Two identical controls on a laboratory hotplate stirrer set temperature and speed. Each is turned in clicks and pressed to confirm. With 10,000 instruments a year, 20,000 are needed.

Heights are in millimetres above the sloping panel, on the encoder shaft's axis.

- Shaft: 6 in diameter, with a flat leaving 4.5, from height 4 to its end at 11. It turns against 10 N mm and travels 0.5 inward under 6 N.
- A drip collar on the panel rises 2.5 round the shaft, within a 17 mm circle. It must stay clear when the control is pressed.
- Display and lamps begin 21 from the axis and must stay visible.
- It is pushed on by hand at assembly, must not rattle, and must suit shafts that vary slightly.
- Users wear gloves and need to feel the rotation.
- The panel stays below 65 °C and is wiped with water, detergent and 70% ethanol.

At 20,000 a year a moulded ABS cap is the natural choice, and ABS stays stiff at 65 °C. The 28.5 mm diameter leaves the display and lamps clear. Turning needs only 10 / 14 = 0.7 N at the rim, and 24 notches round the top edge give gloved fingers a hold.

The cap is hollow, with 1.8 mm walls, so it cools evenly and drops over the drip collar. Its rim stands 1.3 mm off the panel, leaving 0.8 mm when pressed. The central boss stops 2 mm above the collar, which leaves 1.5 mm.

The D-shaped bore grips 6.5 mm of the shaft and has 0.1 mm of play a side. Three sharp ribs reach up to 0.15 mm into the shaft's outline. They crush as the knob goes on, taking up variation between shafts before the boss is strained. The shaft's end meets the bottom of the bore, which sets the height and takes the push.

A shallow line on the domed top serves as pointer.

CAD program (FreeCAD, mm):

```python
"""Knob. Its rim lies on z = 0, which is KNOB_GAP above the panel.

Only CONTROL_Z, the face that the encoder stands on, is measured from the panel.
"""

import math

import FreeCAD as App
import Part
from FreeCAD import Vector

KNOB_D, KNOB_H, KNOB_DOME, KNOB_WALL, KNOB_GAP, KNOB_NOTCHES = 28.5, 10, 1.7, 1.8, 1.3, 24
ENCODER_H = 6.5
ENCODER_SHAFT = 6
ENCODER_FLAT = 4.5
ENCODER_END = 15
KNOB_GRIP, KNOB_PLAY, CRUSH = 6.5, 0.1, 0.15  # depth of the bore; its play a side, and the ribs' reach into the shaft
CONTROL_Z = -10.5

Z = Vector(0, 0, 1)


def knob_dome(drop):
    radius = (KNOB_D ** 2 / 4 + KNOB_DOME ** 2) / (2 * KNOB_DOME)
    dome = Part.makeSphere(radius - drop)
    # the poles and the seam lie away from the top
    dome.Placement = App.Placement(Vector(0, 0, KNOB_H + KNOB_DOME - radius), App.Rotation(Vector(1, 0, 0), 90))
    return dome


def knob_outside():
    knob = Part.makeCone(KNOB_D / 2, KNOB_D / 2 - 0.7, KNOB_H + 3).common(knob_dome(0))
    rim = [e for e in knob.Edges if e.BoundBox.ZMin > KNOB_H - 1 and e.Length > 2 * KNOB_D]
    knob = knob.makeFillet(0.8, rim)
    notch = Part.makeCone(0.55, 0.75, 4, Vector(KNOB_D / 2 - 0.3, 0, KNOB_H - 2.5))
    notches = [notch.rotated(Vector(), Z, i * 360 / KNOB_NOTCHES) for i in range(KNOB_NOTCHES)]
    # pointer line
    pointer = Part.makeBox(0.6, KNOB_D / 2 - 2, 2 * KNOB_H, Vector(-0.3, 0, 0)).cut(knob_dome(0.3))
    return knob.cut(notches).cut(pointer)


def bore_profile(r, flat, z):
    x = math.sqrt(r ** 2 - flat ** 2)
    left, right = Vector(-x, flat, z), Vector(x, flat, z)
    arc = Part.Arc(left, Vector(0, -r, z), right)
    return Part.Wire([arc.toShape(), Part.makeLine(right, left)])


def rib_profile(r, z):
    return Part.makePolygon([Vector(r, 0, z), Vector(0, r, z), Vector(-r, 0, z), Vector(0, -r, z), Vector(r, 0, z)])


def knob_room():
    """The hollow round the boss, and its D bore with three crush ribs"""
    end = CONTROL_Z + ENCODER_H + ENCODER_END - KNOB_GAP
    room = Part.makeCone(KNOB_D / 2 - KNOB_WALL, KNOB_D / 2 - KNOB_WALL - 0.7, KNOB_H + 3)
    room = room.common(knob_dome(KNOB_WALL))
    room = room.cut(Part.makeCone(4.4, 4.7, KNOB_H, Vector(0, 0, end - KNOB_GRIP)))

    r, flat = ENCODER_SHAFT / 2, ENCODER_FLAT - ENCODER_SHAFT / 2
    widening = KNOB_GRIP * math.tan(math.radians(0.7))
    bore = Part.makeLoft([
        bore_profile(r + KNOB_PLAY, flat + KNOB_PLAY, end),
        bore_profile(r + KNOB_PLAY + widening, flat + KNOB_PLAY + widening, end - KNOB_GRIP),
    ], True, True)
    room = room.fuse(bore).removeSplitter()

    # sharp, so that they crush before the boss is strained
    narrowing = KNOB_GRIP * math.tan(math.radians(0.5))
    rib = Part.makeLoft([
        rib_profile(0.6, end),
        rib_profile(0.6 - narrowing * math.sqrt(2), end - KNOB_GRIP),
    ], True, True)
    ribs = [rib.translated(Vector(0, flat + 0.6 - CRUSH, 0))]
    for angle in (210, 330):
        ribs.append(rib.translated(Vector(r + 0.6 - CRUSH, 0, 0)).rotated(Vector(), Z, angle))
    return room.cut(ribs)


result = knob_outside().cut(knob_room())
Part.show(result)
```
